- Job: the turning shoulder of a robot arm. It joins the upright base axis to the level shoulder axis.
- Datum: base axis and robot foot; x right, y forward, z up.
- Below: a reducer's output face at z = 290, spigot Ø176, twelve M10 threads on Ø140.
- Right: the shoulder reducer's output face at x = 97, axis at y = 75, z = 450, spigot Ø130, twelve M10 threads on Ø84.
- Its motor comes from the left: 130 square, face at x = 68, pilot Ø110, four screws on Ø145.
- A cable boot, Ø68, rises through the middle. The turret squeezes its rim to 1.6 mm on a cable tube's flange, Ø72 and 3 mm thick, which lies on the base reducer's face.
- Steel stop blocks sit at z = 317.5 (radius 132, right rear) and at x = 106 (110 below the shoulder axis). Each takes 30 kN in a crash.
- It also carries a motor guard, cable holders, two M10 lifting eyes and grease ports.
- Peak torque: 1,714 N m about the base axis, 1,936 N m about the shoulder.
- Coolant splashes; 3,000 a year.

Two faces at right angles, many bosses and 3,000 a year point to a sand casting in A356. It has 2.5 mm of stock on the machined faces. The disc, the rib and the rear beam have at least 1.5° of draft, and so have the wall's rim, the rear lug and the guard's shelves. A straight rim would lack 1.1 mm across the wall, and the pattern would tear the sand. The rim and the shelves narrow away from the wall's left face. The guard's designer is asked to narrow the guard's inside alike, by 0.7 mm over the 27 mm that cover the shelves, so that it lies flat on them.

A 210 mm disc sits on the base reducer, with 18 mm of metal under the screw heads. One upright wall, about 42 mm thick, carries motor and shoulder reducer back to back, so the reducer's input gear sits directly on the motor's shaft. The web between them is 13 mm. The reducer's screws go in through the motor's pilot bore, and the motor then covers them.

A single wall bends sideways whenever the base axis starts or stops. A curved rib, 17 mm thick at its foot, therefore props it from the disc's front edge and flares into it with a 24 mm radius. The stress there is estimated at 61 MPa and is still to be tested. It reverses with every start and stop, and sand-cast A356-T6 bears only about 60 MPa for 500 million reversals, so there is no margin. The rib and its flare must grow until the estimate is 40 MPa or less, before castings are ordered; the model below still has them at the size that gives 61 MPa.

The stop blocks get milled seats, so that a crash spends steel and not the casting. Three lugs support the wall while the motor face is cut, and are then milled off.

The model, in build123d:

```python
"""Turret."""

import math
from collections import namedtuple
from functools import cache
from build123d import *

J2_UP = 450
J2_AHEAD = 75
RANGE = {"J1": (-170, 170), "J2": (-90, 145), "J3": (-85, 220), "J4": (-190, 190), "J5": (-180, 180), "J6": (-450, 450)}
X, Y, Z = Vector(1, 0, 0), Vector(0, 1, 0), Vector(0, 0, 1)
STOCK = 2.5  # on cast faces that are machined
DRAFT = 1.5
LEAD_IN = 0.8
PITCH = {3: 0.5, 4: 0.7, 5: 0.8, 6: 1, 8: 1.25, 10: 1.5, 12: 1.75, 16: 2, 20: 2.5}
TAP_DRILL = {3: 2.5, 4: 3.3, 5: 4.2, 6: 5, 8: 6.8, 10: 8.5, 12: 10.2, 16: 14}
CLEAR = {3: 3.4, 4: 4.5, 5: 5.5, 6: 6.6, 8: 9, 10: 11, 12: 13.5, 16: 18, 20: 22}
SPOT = {3: 6, 4: 8, 5: 10, 6: 11, 8: 15, 10: 18, 12: 20, 16: 33}
DRILL_POINT = math.tan(math.radians(20)) / 2  # of a 140 degree drill, for each mm of diameter
Pocket = namedtuple("Pocket", "name way at size depth above cored fit turn", defaults=(0, STOCK + 0.5, 0, False, 0))
Counterbore = namedtuple("Counterbore", "name way at d above")
Drilled = namedtuple("Drilled", "name way at d depth tip", defaults=(DRILL_POINT,))
Reamed = namedtuple("Reamed", "name way at d depth tip", defaults=(DRILL_POINT,))
Tapped = namedtuple("Tapped", "name way at d depth")


class SlipSeat(Pocket):
    """A bored seat that its rings slide into; its edge is only deburred."""


class Groove(Pocket):
    """A round groove for an O-ring; its size is its mean diameter."""
    width = 3


class OblongGroove(Pocket):
    """A groove for an O-ring round an oblong room; its size is that of its middle line."""
    width = 2


def on(point, way, turn=0):
    """The place whose z axis is `way`, turned about it."""
    return Plane(Vector(point), x_dir=Y if abs(way.X) > 0.7 else X, z_dir=way).location * Rot(0, 0, turn)


def point(frame, *p):
    return (frame * Pos(Vector(*p))).position


def heading(frame, *way):
    return (point(frame, *way) - frame.position).normalized()


def circle(centre, way, pcd, angles, start=0):
    """Points on a bolt circle: so many, evenly spaced, or at the listed angles."""
    if isinstance(angles, int):
        angles = [k * 360 / angles for k in range(angles)]
    return [point(on(centre, way, start + a), pcd / 2, 0, 0) for a in angles]


def moved(points, by):
    return [Vector(p) + by for p in points]


def through(tapped, grip):
    """The clearance holes for those threads, in the piece that they hold."""
    return Drilled(tapped.name, tapped.way, moved(tapped.at, tapped.way * grip), CLEAR[tapped.d], grip + 0.5)


def seats(tapped, grip, above):
    """The flat seats under those screws' heads."""
    return Counterbore(tapped.name, tapped.way, moved(tapped.at, tapped.way * grip), SPOT[tapped.d], above)


def port(plug, channel, above=3):
    """A lubricant port: the seat of its sealing ring, its thread, and the channel to the gear room."""
    return [Counterbore("port seat", plug.way, plug.at, 15, above), plug, Drilled("grease channel", plug.way, plug.at, TAP_DRILL[plug.d], channel)]


def zero_hole(way, at):
    """Each axis has one on either link; a mastering gauge with two pins drops into the pair only at the axis's zero."""
    return Reamed("zero hole", way, [at], 3, 4)


def drill_depth(cut):
    return cut.depth + (2 * PITCH[cut.d] if isinstance(cut, Tapped) else 1 if isinstance(cut, Reamed) else 0)


def pilot_drill(cut):
    return TAP_DRILL[cut.d] if isinstance(cut, Tapped) else round(cut.d) - 0.15 if isinstance(cut, Reamed) else cut.d


def cutters(cuts):
    """The solids that machined features take away."""
    solids = []
    for cut in cuts:
        if isinstance(cut, Counterbore):
            tool = Solid.make_cylinder(cut.d / 2, cut.above)
        elif isinstance(cut, Groove):
            tool = turned(tube(cut.size - cut.width, cut.size + cut.width, -cut.depth, 0.2))
        elif isinstance(cut, OblongGroove):
            tool = slab(level(-cut.depth) * (centred(cut.size, cut.width / 2) - centred(cut.size, -cut.width / 2)), Z * (cut.depth + 0.2))
        elif isinstance(cut, Pocket) and isinstance(cut.size, tuple):
            tool = slab(level(-cut.depth) * Rot(0, 0, cut.turn) * centred(cut.size), Z * (cut.depth + cut.above))
        elif isinstance(cut, Pocket):
            d = cut.size
            mouth = [(d, -LEAD_IN), (d + 2 * LEAD_IN, 0), (d + 2 * LEAD_IN, 0.2), (0, 0.2)] if cut.fit and not isinstance(cut, SlipSeat) else [(d, cut.above), (0, cut.above)]
            tool = turned([(0, -cut.depth), (d, -cut.depth), *mouth])
        else:
            d, deep = pilot_drill(cut), drill_depth(cut)
            step = [(d, -cut.depth), (cut.d, -cut.depth)] if isinstance(cut, Tapped) else [(cut.d, -deep)] if isinstance(cut, Reamed) else []
            tip = DRILL_POINT if isinstance(cut, Tapped) else cut.tip
            tool = turned([(0, -deep - d * tip), (d, -deep), *step, (cut.d, 0.2), (0, 0.2)])
        solids += [on(p, cut.way) * tool for p in cut.at]
    return solids


def side(x):
    return Plane.YZ.offset(x)


def across(y):
    return Plane.XZ.offset(-y)


def level(z):
    return Plane.XY.offset(z)


def outline(corners):
    """A face through corners (u, v), or (u, v, radius) where they are rounded."""
    points, bends, edges = [Vector(*c[:2]) for c in corners], [], []
    for k, (p, corner) in enumerate(zip(points, corners)):
        if len(corner) < 3 or not corner[2]:
            bends.append([p])
            continue
        r, a, b = corner[2], (points[k - 1] - p).normalized(), (points[(k + 1) % len(points)] - p).normalized()
        half = math.acos(a.dot(b)) / 2
        bends.append([p + a * r / math.tan(half), p + (a + b).normalized() * (r / math.sin(half) - r), p + b * r / math.tan(half)])
    for bend, following in zip(bends, bends[1:] + bends[:1]):
        if len(bend) == 3:
            edges.append(Edge.make_three_point_arc(*bend))
        if (bend[-1] - following[0]).length > 1e-6:
            edges.append(Edge.make_line(bend[-1], following[0]))
    return Face(Wire(edges))


def outset(corners, by):
    """Those corners, listed anticlockwise, moved out by so much; each rounding keeps its centre."""
    points, result = [Vector(*c[:2]) for c in corners], []
    for k, (p, corner) in enumerate(zip(points, corners)):
        a, b = (p - points[k - 1]).normalized(), (points[(k + 1) % len(points)] - p).normalized()
        bend = a.cross(b).Z
        q = p + (a - b) * (by / bend)
        result.append((q.X, q.Y, corner[2] + math.copysign(by, bend)))
    return result


def oblong(u0, u1, v0, v1, r=0):
    return outline([(u0, v0, r), (u1, v0, r), (u1, v1, r), (u0, v1, r)])


def centred(size, grown=0):
    """An oblong of (width, height, corner radius) about the origin, so much larger all round."""
    w, h, r = size
    return oblong(-w / 2 - grown, w / 2 + grown, -h / 2 - grown, h / 2 + grown, r + grown)


def disc(d, u=0, v=0):
    return Pos(u, v) * Face(Wire.make_circle(d / 2))


def slab(face, along, edge=0):
    """That face extruded, with the edge at its far end rounded."""
    solid = Solid.extrude(face, along)
    return solid.fillet(edge, max(solid.faces(), key=lambda f: f.center().dot(along)).edges()) if edge else solid


def rod(d, start, along):
    return Solid.make_cylinder(d / 2, along.length, Plane(Vector(start), z_dir=along))


def flare(height):
    return height * math.tan(math.radians(DRAFT))


def drafted(face, along, edge=0):
    """That face drawn out with the foundry's draft, with the edge at its far end rounded."""
    solid = Solid.extrude_taper(face if face.normal_at().dot(along) > 0 else -face, along, DRAFT)
    return solid.fillet(edge, max(solid.faces(), key=lambda f: f.center().dot(along)).edges()) if edge else solid


def turned(profile):
    """A solid of revolution about z, from corners (diameter, z) or (diameter, z, radius)."""
    return Solid.revolve(Plane.XZ * outline([(c[0] / 2, *c[1:]) for c in profile]), 360, Axis.Z)


def tube(bore, d, z0, z1, edge=0):
    if not edge:
        return [(bore, z0), (d, z0), (d, z1), (bore, z1)]
    return [(bore, z0), (d - 2 * edge, z0), (d, z0 + edge), (d, z1 - edge), (d - 2 * edge, z1), (bore, z1)]


def blend(casting, radius, *places):
    """Rounds the inside corners that run through those places."""
    fillet([casting.edges().sort_by_distance(p)[0] for p in places], radius)


Motor = namedtuple("Motor", "frame length flange pilot pilot_h pcd screw shaft shoulder tip end_screw cap torque rating kg")
LARGE = Motor(130, 190, 14, 110, 4, 145, 8, 19, 8, 27, 6, 32, 8, "2.5 kW, 5000 rpm", 8.6)
Reducer = namedtuple("Reducer", "d pilot ring flange length discs carrier hollow crank sun pcd screw count bolts ratio rating")
BETWEEN_CRANKS = [a + b for a in (60, 180, 300) for b in (-42, -14, 14, 42)]
J1_UNIT = Reducer(250, 200, 186, (6, 48), 53, (9, 31), 176, 66, 116, 64, 228, 10, 12, (140, 10, [67.5 + 22.5 * k for k in range(12)]), 30, "hollow, 980 N m")
J2_UNIT = Reducer(190, 160, 142, (13, 31), 66, (22, 54), 130, 36, 76, 20, 175, 8, 16, (84, 10, BETWEEN_CRANKS), 121, "1000 N m")


def motor_threads(motor, centre, way, depth, turn=0):
    return Tapped("motor screws", way, circle(centre, way, motor.pcd, 4, 45 + turn), motor.screw, depth)


def carrier_threads(unit, place):
    """The threads in a reducer's carrier, for the reducer at that place."""
    pcd, d, angles = unit.bolts
    z, way = (unit.length, Z) if unit is J1_UNIT else (0, -Z)
    return Tapped("carrier screws", heading(place, way), [point(place, p) for p in circle((0, 0, z), Z, pcd, angles)], d, 18)


StopPin = namedtuple("StopPin", "d sunk stands radius angle")  # its length in the socket and out of it, and its place about the axis
STOP_PINS = {"J1": StopPin(25, 70, 49, 141, 130), "J2": StopPin(20, 30, 15.5, 112, 112), "J3": StopPin(20, 30, 41, 96, 12)}


def in_link(cut, frame):
    """A feature that is given in a dog's own frame, in the frame of the link that carries the dog."""
    return cut._replace(way=heading(frame, cut.way), at=[point(frame, p) for p in cut.at])


BASE_TOP = 243
BULGE_TOP = 272
J1_PLACE = Pos(0, 0, BASE_TOP - J1_UNIT.flange[0])
DOG_TRACK = BULGE_TOP - STOCK  # the highest part of the robot's base, as machined; the J1 dog, a steel stop block, passes 3 mm over it
TURRET_SEAT = BASE_TOP - J1_UNIT.flange[0] + J1_UNIT.length
TUBE_FLANGE, TUBE_FLANGE_T = 72, 3  # diameter and thickness of the cable tube's flange, which lies on the base reducer's face under the turret
DISC_D, DISC_UNDER, DISC_TOP, DISC_GRIP, TURRET_PARTING = 210, TURRET_SEAT - 3, 322, 18, 313
J2_MOTOR_X, J2_CARRIER_X, WALL_OUT, SIDE_PADS, CARRIER_GRIP = 68, 97, 108, 116, 13
J2_MOTOR_AT = (J2_MOTOR_X, J2_AHEAD, J2_UP)
J2_PLACE = on((J2_CARRIER_X, J2_AHEAD, J2_UP), X)
SHOULDER_WALL = [(-88, 292, 4), (30, 292, 60), (104, 324, 40), (128, 324, 3), (131, 314, 4), (154, 314, 6), (154, 360, 40), (182, 410, 90), (182, 494, 95), (128, 548, 70), (8, 548, 60), (-88, 410, 25)]
RIB = [(166, DISC_TOP - 8), (200, DISC_TOP - 8), (196, 358, 5), (172, 358, 5)]
HAUNCH_AT, HAUNCH_ROOT, HAUNCH_TIP, HAUNCH_BLEND, HAUNCH_FACE = (70, 305), 76, 62, 24, 44
SHELF = 81
TURRET_THREADS, J2_CARRIER_THREADS = carrier_threads(J1_UNIT, J1_PLACE), carrier_threads(J2_UNIT, J2_PLACE)
J2_MOTOR_THREADS = motor_threads(LARGE, J2_MOTOR_AT, -X, 18)
SHOULDER_TOP_THREADS = Tapped("guard screws", Z, [(48, J2_AHEAD + y, J2_UP + SHELF) for y in (-44, -12, 20)], 6, 15)
SHOULDER_FRONT_THREADS = Tapped("guard screws", Y, [(48, J2_AHEAD + SHELF, J2_UP + z) for z in (-25, 25)], 6, 15)
EYE_THREADS = Tapped("lifting eyes", Z, [(-68, -92, 350), (84, 88, 552)], 10, 20)
TURRET_REAR_THREADS = Tapped("cable plate screws", -Y, [(x, -134, 354) for x in (50, 74)], 6, 12)
TURRET_SIDE_THREADS = Tapped("cable plate screws", X, [(SIDE_PADS, y, 326) for y in (-12, 52)], 6, 12)
TURRET_LUG_THREADS = Tapped("equipment threads", X, [(88, -124, z) for z in (333, 347, 361)], 4, 7.1)
J1_DOG_ANGLE = STOP_PINS["J1"].angle - 180
J1_DOG_AT = Rot(0, 0, J1_DOG_ANGLE)
J1_DOG_IN = 109
J1_DOG_L = 64
J1_DOG_H = 45
J1_DOG_UNDER = DOG_TRACK + 3
J1_DOG_SEAT = J1_DOG_UNDER + J1_DOG_H
J1_DOG_SCREWS = Tapped("dog screws", -Z, [(121, y, J1_DOG_SEAT) for y in (-19.5, 19.5)], 12, 27)
J1_DOG_THREADS = in_link(J1_DOG_SCREWS, J1_DOG_AT)
J2_DOG_ANGLE = STOP_PINS["J2"].angle - sum(RANGE["J2"]) / 2 + 180
J2_DOG_AT = on((WALL_OUT - 2, J2_AHEAD, J2_UP), X, J2_DOG_ANGLE)
J2_DOG_CIRCLE = 220
J2_DOG_SCREWS = Tapped("dog screws", Z, circle((0, 0, 0), Z, J2_DOG_CIRCLE, (-14, 14)), 10, 23)
J2_DOG_DOWELS = Reamed("dog dowels", Z, circle((0, 0, 0), Z, J2_DOG_CIRCLE, (-24.5, 24.5)), 12, 25.5)
J2_DOG_THREADS, J2_DOG_HOLES = in_link(J2_DOG_SCREWS, J2_DOG_AT), in_link(J2_DOG_DOWELS, J2_DOG_AT)
BOOT_SEAT = 68
BOOT_FOOT = TURRET_SEAT + TUBE_FLANGE_T
BOOT_RIM_SET = 1.6
J1_GREASE_IN, J1_GREASE_OUT = circle((0, 0, 0), Z, 100, 2, 30)  # the ways into and out of the reducer
J1_OUTLET = Tapped("grease port", Z, [J1_GREASE_OUT + Z * (DISC_TOP - 2)], 10, 13)
TURRET_TOOLING = Drilled("tooling holes", X, [(WALL_OUT, -48, 420), (WALL_OUT, 138, 332)], CLEAR[6], 43)
TURRET_LUGS = Pocket("tooling lugs", X, circle((WALL_OUT, J2_AHEAD, J2_UP), X, 164, 3, 90), 18, above=SIDE_PADS + STOCK - WALL_OUT)
TURRET_PLUG = Tapped("grease port", Y, [(76, J2_AHEAD + 105, J2_UP)], 10, 13)  # inlet of J2
TURRET_CUTS = [
    Pocket("underside", -Z, [(0, 0, DISC_UNDER)], DISC_D + 6, cored=60),
    Pocket("carrier pilot", -Z, [(0, 0, DISC_UNDER)], J1_UNIT.carrier, 3, cored=60, fit=True),
    Pocket("tube recess", -Z, [(0, 0, TURRET_SEAT)], TUBE_FLANGE + 2, TUBE_FLANGE_T + BOOT_RIM_SET, 0.5, cored=60),
    Drilled("carrier screws", -Z, TURRET_THREADS.at, CLEAR[10], DISC_GRIP + 1), *port(J1_OUTLET, 32),
    Pocket("boot seat", -Z, [(0, 0, BOOT_FOOT)], BOOT_SEAT, DISC_TOP - BOOT_FOOT, 0.5, cored=60),
    Pocket("J1 dog seat", -Z, [point(J1_DOG_AT, J1_DOG_IN + 22.8, 0, J1_DOG_SEAT)], (46, J1_DOG_L + 18, 9), above=27, turn=-J1_DOG_ANGLE), J1_DOG_THREADS,
    seats(TURRET_THREADS, DISC_GRIP, 16)._replace(d=19), Counterbore("eye seats", Z, EYE_THREADS.at, 34, 4), EYE_THREADS, SHOULDER_TOP_THREADS,
    TURRET_LUGS, Pocket("bolt head room", X, [(J2_CARRIER_X + 3, J2_AHEAD, J2_UP)], 194, above=9, cored=40),
    Pocket("carrier pilot", X, [(J2_CARRIER_X + 3, J2_AHEAD, J2_UP)], J2_UNIT.carrier, 3, cored=40, fit=True),
    Pocket("J2 dog seat", X, [point(J2_DOG_AT, 88, 0, 0)], (61, 212, 9), above=13, turn=J2_DOG_ANGLE), J2_DOG_THREADS, J2_DOG_HOLES,
    Counterbore("pads", X, TURRET_SIDE_THREADS.at, 24, 4), TURRET_SIDE_THREADS,
    Pocket("motor face", -X, [J2_MOTOR_AT], (134, 134, 12), cored=100),
    Pocket("motor pilot", -X, [J2_MOTOR_AT], LARGE.pilot, J2_CARRIER_X - CARRIER_GRIP - J2_MOTOR_X, cored=40, fit=True),
    J2_MOTOR_THREADS, through(J2_CARRIER_THREADS, CARRIER_GRIP),
    Pocket("pad", -Y, [(64, -134, 342)], (70, 80, 11), above=5), TURRET_REAR_THREADS, *port(TURRET_PLUG, 52, 4),
    SHOULDER_FRONT_THREADS, TURRET_LUG_THREADS, zero_hole(-Y, (0, -112, 300)), zero_hole(Y, (WALL_OUT - 9, J2_AHEAD + 107.3, J2_UP))]


@cache
def turret_casting():
    inner, j2 = J2_MOTOR_X - STOCK, Pos(0, J2_AHEAD, J2_UP)
    rim = flare(WALL_OUT - inner)  # the wall has its listed outline at the right face, and is so much larger all round at the left one
    with BuildPart() as turret:
        add(turned([(0, DISC_UNDER - STOCK), (DISC_D - 1.5, DISC_UNDER - STOCK), (DISC_D, TURRET_PARTING), (DISC_D - 1, DISC_TOP, 7), (0, DISC_TOP)]))
        add(on((inner, 0, 0), X) * drafted(outline(outset(SHOULDER_WALL, rim)), Z * (WALL_OUT - inner), 3))
        add(j2 * on((0, 0, 0), X) * turned([(0, 74), (200, 74), (212, 90, 20), (212, WALL_OUT + 0.5, 3), (0, WALL_OUT + 0.5)]))
        # a curved rib joins the wall to the front of the disc
        rib_side = outline([(-98, 305), (70, 305), (70, DISC_TOP), (-20, 365), (-40, 365), (-98, 320)])
        add(turned(RIB) & slab(across(0) * rib_side, Y * 120) & drafted(level(305) * oblong(-120, 120, 19, 130), Z * 70))
        # it props the wall each time J1 starts and stops, through a haunch that flares into the wall and stays clear of the carrier screws
        haunch = on((inner, *HAUNCH_AT), -X) * turned([(0, -1), (2 * HAUNCH_ROOT, -1), (2 * HAUNCH_ROOT, 0), (HAUNCH_ROOT, 0, HAUNCH_BLEND), (HAUNCH_TIP, inner), (0, inner)])
        screw_room = turned([(0, 280), (RIB[0][0], 280), RIB[0], RIB[3][:2], (0, RIB[3][1])]).split(side(HAUNCH_FACE), Keep.BOTTOM)
        add((haunch & slab(side(WALL_OUT) * outline(outset(SHOULDER_WALL, rim - 0.1)), -X * 2 * WALL_OUT)) - screw_room)
        blend(turret, 8, (HAUNCH_FACE, 72, 330))
        # rear beam with the lifting boss and the cable lug
        add(drafted(level(TURRET_PARTING) * outline([(-70, -108, 6), (-24, -108, 10), (-12, -120, 10), (80, -120, 6), (80, -84, 3), (-70, -84, 3)]), Z * 28, 2.5))
        add(drafted(level(TURRET_PARTING) * oblong(-85, -51, -113, -75, 15), Z * (37 + STOCK)))
        add(drafted(level(315) * oblong(40, 88.5, -138, -84.5, 5), Z * 53, 2.5))  # its rear face keeps its stock up to the top
        add(rod(30, (84, 88, 520), Z * (32 + STOCK)))
        add([rod(20, Vector(p) + X * STOCK, -X * 16) for p in TURRET_SIDE_THREADS.at])
        fillet(turret.edges(Select.NEW), 4)
        add(drafted(level(TURRET_PARTING) * oblong(-7, 7, -112.5, -98, 4), -Z * 21, 3))  # the J1 pointer
        add(drafted(level(J1_DOG_SEAT - STOCK + 0.5) * outline([(78, -130, 3), (106, -86, 3), (100, -80, 3), (78, -80, 3)]), Z * 27, 2))  # the lug flares into the wall
        add(slab(side(90) * disc(18, 77, 315), X * 21, 2.5))  # the knob on the wall's lower edge
        # shelves for the guard, whose inside must be made to taper alike
        add(j2 * drafted(side(inner + 2) * oblong(-52, 32, SHELF - 12, SHELF, 3), -X * 30))
        add(j2 * drafted(side(inner + 2) * oblong(SHELF - 12, SHELF, -36, 36, 3), -X * 30))
        add(turned([(0, 280), (62, 280), (62, DISC_TOP, 8), (90, DISC_TOP), (90, DISC_TOP + 1), (0, DISC_TOP + 1)]), mode=Mode.SUBTRACT)
        add(j2 * on((0, 0, 0), X) * turned([(0, 60), (105, 60), (105, 80.5, 3), (42, 80.5), (42, 102.5), (189, 102.5, 3), (189, 112), (0, 112)]), mode=Mode.SUBTRACT)
        add([rod(TURRET_LUGS.size - 2, p + X * TURRET_LUGS.above, -X * (TURRET_LUGS.above + 8)) for p in TURRET_LUGS.at])
    return turret.part


blank = turret_casting()
cuts = [*TURRET_CUTS, TURRET_TOOLING]

with BuildPart() as piece:
    add(blank)
    add(cutters(cuts), mode=Mode.SUBTRACT)

result = piece.part
```
